Inside the canopy of a vision machine, two cameras look straight down. Design the crossbar that holds them still; it also helps to carry the light tray below.

Datum is the point midway between the two lens axes, on the tray's top face. The bar lies on two welded arms of 40 mm square tube, centred at x ±628.5, whose tops are level with the tray. The cameras' brackets need an upright face 25 mm behind the lens axes. Each has two M4 screws, 20 mm above the tray: at x −165 and −145 for the left camera, 229 and 249 for the right. The tray hangs on three M4 screws at x −330, 0 and 330, 45 mm behind the lenses.

Allow 50 N from the tray, at worst all in the middle, and a sag below 0.2 mm. Indoor air, 120 a year.

A closed tube suits a bar that must neither sag nor twist, and it offers flat faces for both sets of screws. I take 40 × 40 × 2 mm in S235, the size of the arms.

The clear span is 1,217 mm and the second moment about 69,000 mm⁴. With 50 N in the middle and free ends it sags 0.13 mm, and the welds will reduce that. The sag is steady, so camera calibration removes it.

The tube is sawn to 1,277 mm. Each end then laps 30 mm onto its arm, enough for a weld, and stops 10 mm short of the arm's outer face.

Two millimetres of wall is too thin for tapped M4, so there are seven 6.1 mm holes for rivet nuts: three in the underside for the tray and four in the front face for the cameras. Each goes through one wall only. The bar is coated after welding.

CAD program (build123d, mm):

```python
"""Camera tie. The origin is the middle of the tube, 45 mm behind the brief's datum and 20 mm above it."""

from collections import namedtuple
from build123d import *

SHEET = 1.52
RivetNut = namedtuple("RivetNut", "hole collar length")
RIVET = {4: RivetNut(6.1, 4, 10), 5: RivetNut(7.1, 4, 11), 6: RivetNut(9.1, 4.5, 13.5)}  # flush rivet nuts, as set
BACK = (0, 1, 0)
UP = (0, 0, 1)
SIDES = (-1, 1)
CUT = Mode.SUBTRACT
WIDTH = 1300
HALF = WIDTH / 2
SOFFIT_Z = 1551
COLUMN, COLUMN_WALL = 40, 2
COLUMN_X = HALF - SHEET - COLUMN / 2
DIFFUSER_T = 5
DIFFUSER_DROP = 40
LIGHT_TRAY_Z = SOFFIT_Z + SHEET + DIFFUSER_T + DIFFUSER_DROP + SHEET
CAMERA_X = 197
CAMERA_Y = 125
CAMERA_OFF = 25  # from the lens's axis to the tie that carries the camera
CAMERA_FOOT = [(-CAMERA_OFF, y, COLUMN / 2) for y in (32, 52)]
CAMERA_TIE_SCREWS = [(x, CAMERA_OFF + COLUMN / 2, 0) for x in (-330, 0, 330)]
LIGHTS = Pos(0, CAMERA_Y, LIGHT_TRAY_Z)
CAMERAS = [LIGHTS * Pos(s * CAMERA_X, 0) * Rot(0, 0, -90) for s in SIDES]
CAMERA_TIE = LIGHTS * Pos(0, CAMERA_OFF + COLUMN / 2, COLUMN / 2)


def seen(frame, points):
    """Points of a frame, in the coordinates that the frame stands in."""
    return [tuple((frame * Pos(*p)).position) for p in points]


def facing(at, way):
    return Location(Plane(at, z_dir=way))


def pad(plane, w, h, r, amount, at=((0, 0),), mode=Mode.ADD):
    """Rounded rectangles on a plane, extruded."""
    with BuildSketch(plane) as outline:
        with Locations(*at):
            RectangleRounded(w, h, r)
    extrude(outline.sketch, amount, dir=plane.z_dir, mode=mode)


def holes(d, places, way, depth):
    with Locations(*[facing(p, way) for p in places]):
        Cylinder(d / 2, depth, align=(Align.CENTER, Align.CENTER, Align.MIN), mode=CUT)


def tube(plane, side, wall, length):
    """EN 10219 square hollow section."""
    pad(plane, side, side, 2 * wall, length)
    pad(plane, side - 2 * wall, side - 2 * wall, wall, length, mode=CUT)


def cross_tie(screws):
    with BuildPart() as tie:
        tube(Plane.YZ.offset(-COLUMN_X - 10), COLUMN, COLUMN_WALL, 2 * COLUMN_X + 20)
        holes(RIVET[4].hole, [(x, 0, -COLUMN / 2) for x in screws], UP, COLUMN_WALL)
    return tie.part


with BuildPart() as tie:
    add(cross_tie([x for x, _, _ in CAMERA_TIE_SCREWS]))
    for camera in CAMERAS:
        holes(RIVET[4].hole, seen(CAMERA_TIE.inverse() * camera, CAMERA_FOOT), BACK, COLUMN_WALL)

result = tie.part
```
